Two of these carry the lift drive behind the head of a welding column, one each side of the chain wheel, 76 mm apart. Datum is the drive shaft.

- Column: steel, rear face 108 mm in front of the shaft, top 160 mm above it.
- Gearbox, on one side: four M12 screws, 75 mm before and behind the shaft, 120 mm above and 155 mm below it. They reach 16 mm past its flange.
- Bearing, on the other side: four M10 screws on an 84 mm square.
- Guard: M5 screws into the rear edge, 80 mm above and 120 mm below.
- Chain: 16B-2, up to 68 mm wide over its pins; it hangs midway between the two plates, 77 mm behind the shaft.

The drive comes in from behind with the wheel on its shaft; its hub is 52 mm thick. A jammed lift pulls down with 15 kN, shared by both, and twists the gearbox with 910 N m. Make both sides from one drawing: 60 a year.

A flat plate welded to the column by its front edge is the simplest bracket. It measures 203 x 335 mm and is laser cut from 12 mm S355, then tapped.

A slot 56 mm wide runs from the shaft to the rear edge. The complete drive slides in through it, with 2 mm of air each side of the hub. Both screw patterns are in every plate, so one piece serves either side.

Strength is no problem. Half the pull, 7.5 kN at 108 mm, gives 0.81 kN m, and the gearbox adds 0.91 kN m on its side; the arm below the slot, 147 mm deep, would carry both alone with 40 MPa. The gearbox's twist puts about 1.5 kN on each M12 screw. Thickness comes from the threads: 12 mm lets the M12 screws hold by 11 mm, nearly one diameter, and leaves room for M5 holes in the edge.

The gearbox screws in the brief are too long for this plate. They stand 4 mm out of its inner face, and the chain, which hangs past the lower rear one, has only 4 mm of air there, so it can rub on the screw's tip. I therefore ask the drive's designer for screws 5 mm shorter, M12 x 25, which reach 11 mm past the flange and end 1 mm inside the plate, so that the chain keeps its 4 mm. The drive must not be fitted with the longer ones. The plate's threads suit the shorter screws as they are.

The model, in CadQuery:

```python
"""Drive cheek."""

import math
import cadquery as cq

PITCH = {3: 0.5, 4: 0.7, 5: 0.8, 6: 1, 8: 1.25, 10: 1.5, 12: 1.75, 16: 2, 20: 2.5}

COLUMN_W = 250
HEIGHT = 4000
FACE = COLUMN_W / 2
CAP_T = 30
COLUMN_TOP = HEIGHT - CAP_T
DRIVE_Y = 233
DRIVE_Z = 3810
SHAFT_SLOT = 56
CHEEK_T = 12
CHEEK_OUT = 328
CHEEK_Z = 3635
HOOD_SCREWS = (-120, 80)
LIFT_GEAR_BOLTS = [(y, z) for y in (-75, 75) for z in (-155, 120)]  # for screws M12 x 25, which end inside the plate, clear of the chain
LIFT_HOUSING_BOLTS = 84


def tap_drill(m):
    return math.ceil((m - PITCH[m]) * 10 - 0.01) / 10


def tap_blind(at, m, depth):
    """A blind thread along -X; the core hole goes three pitches further and ends in the drill's point."""
    core, deep = tap_drill(m), depth + 3 * PITCH[m]
    return (
        cq.Workplane("XY", origin=at)
        .polyline([
            (0, 0),
            (0, m / 2),
            (-depth, m / 2),
            (-depth, core / 2),
            (-deep, core / 2),
            (-deep - 0.3 * core, 0),
        ])
        .close()
        .revolve(360, (0, 0), (1, 0))
    )


part = (
    cq.Workplane("XY")
    .moveTo((FACE + CHEEK_OUT) / 2 - DRIVE_Y, (CHEEK_Z + COLUMN_TOP) / 2 - DRIVE_Z)
    .rect(CHEEK_OUT - FACE, COLUMN_TOP - CHEEK_Z)
    .extrude(CHEEK_T)
)

shaft_slot = (
    cq.Workplane("XY")
    .moveTo(0, -SHAFT_SLOT / 2)
    .lineTo(CHEEK_OUT, -SHAFT_SLOT / 2)
    .lineTo(CHEEK_OUT, SHAFT_SLOT / 2)
    .lineTo(0, SHAFT_SLOT / 2)
    .threePointArc((-SHAFT_SLOT / 2, 0), (0, -SHAFT_SLOT / 2))
    .close()
    .extrude(CHEEK_T)
)
gear_bolts = cq.Workplane("XY").pushPoints(LIFT_GEAR_BOLTS).circle(12 / 2).extrude(CHEEK_T)
housing_bolts = (
    cq.Workplane("XY")
    .rarray(LIFT_HOUSING_BOLTS, LIFT_HOUSING_BOLTS, 2, 2)
    .circle(10 / 2)
    .extrude(CHEEK_T)
)
part = part.cut(shaft_slot).cut(gear_bolts).cut(housing_bolts)

for z in HOOD_SCREWS:
    part = part.cut(tap_blind((CHEEK_OUT - DRIVE_Y, z, CHEEK_T / 2), 5, 11))

result = part
```
